A walking robot's ankle joint needs a base that spreads its load over the sole. Heights count from the ankle axis, y runs to the heel.

The joint's two blocks stand at z = -33.3. The front one spans y = -22 to -14 and has M4 threads at x = ±5, y = -18. The rear one starts at y = 14, with M4 threads at x = 0, y = 19 and 31. A rubber sole is glued on underneath, its top at z = -46. A shoe cover is held by three 2.9 mm screws from below, at (±17, -80) and (0, 52).

Inside the shoe there is room from y = -136 to 69, 52 wide at the ankle and 80 at y = -80.

Worst load: 1,275 N on the ball of the foot, 100 mm ahead of the axis. Sixty a year, used indoors.

The foot is a cantilever from the front block. At its edge the load has a lever of 78 mm, so 99 N m. A flat 6 mm plate, 53 wide there, would see about 310 MPa, over 0.6 of the yield of 7075.

Thickening it all over would add weight at the end of the leg. So the plate stays 6 thick and a spine rises along the middle to 12.7, which is also the height that the blocks need. It is widest near the front block and narrows toward toe and heel, as the bending does. The stress there falls to roughly 90 MPa.

The outline stays inside the shoe, 199 long. Four M4 screws are countersunk from below, and the shoe's three heads sit in bores 3.2 deep, so that the sole lies flat.

At this number it is milled from a block, and anodised.

The part in CadQuery (millimetres):

```python
"""Foot plate."""

import math
import cadquery as cq

ANKLE_HEIGHT = 52
CLEAR = {2: 2.2, 2.5: 2.7, 3: 3.4, 4: 4.3, 5: 5.5, 6: 6.6, 8: 9}  # ISO 273 holes
CAP_HEAD = {2: 3.8, 2.5: 4.5, 3: 5.5, 4: 7, 5: 8.5, 6: 10, 8: 13}  # ISO 4762 heads
SOLE = 6
FOOT_PLATE = 6
FOOT_SPINE = 12.7  # the rib that the lugs stand on
FOOT_TOP = SOLE + FOOT_SPINE - ANKLE_HEIGHT
LUG_SCREWS = {"toe": [(-5, -18), (5, -18)], "heel": [(0, 19), (0, 31)]}
SHOE_SCREWS = [(-17, -80), (17, -80), (0, 52)]


def slab(corners, a, b):
    """Extrudes an outline from a to b, given its half on +u as (u, v, corner radius)."""
    points = [(u, v) for u, v, _ in corners] + [(-u, v) for u, v, _ in corners[::-1]]
    body = cq.Workplane("XY", origin=(0, 0, a)).polyline(points).close().extrude(b - a)
    for u, v, radius in corners:
        for side in (u, -u):
            corner = cq.selectors.NearestToPointSelector((side, v, (a + b) / 2))
            body = body.edges(corner).fillet(radius)
    return body


def footprint(inset):
    return [(27 - inset, -138 + inset, 33 - inset), (45 - inset, -88, 70), (27 - inset, 0, 150), (27 - inset, 71 - inset, 26 - inset)]


low = SOLE - ANKLE_HEIGHT
# Looking up at the sole; the screw patterns are symmetric in x
underside = cq.Workplane(cq.Plane(origin=(0, 0, low), xDir=(-1, 0, 0), normal=(0, 0, -1)))

plate = (
    slab(footprint(5), low, low + FOOT_PLATE)
    .union(slab([(6, -92, 5), (20, -18, 40), (11, 42, 6)], low + FOOT_PLATE, FOOT_TOP))
    .copyWorkplane(underside)
    .pushPoints(LUG_SCREWS["toe"] + LUG_SCREWS["heel"])
    .cskHole(CLEAR[4], 2.24 * 4, 90)
    .copyWorkplane(underside)
    .pushPoints(SHOE_SCREWS)
    .cboreHole(CLEAR[3], CAP_HEAD[3] + 0.6, 3 + 0.2)
)

result = plate
```
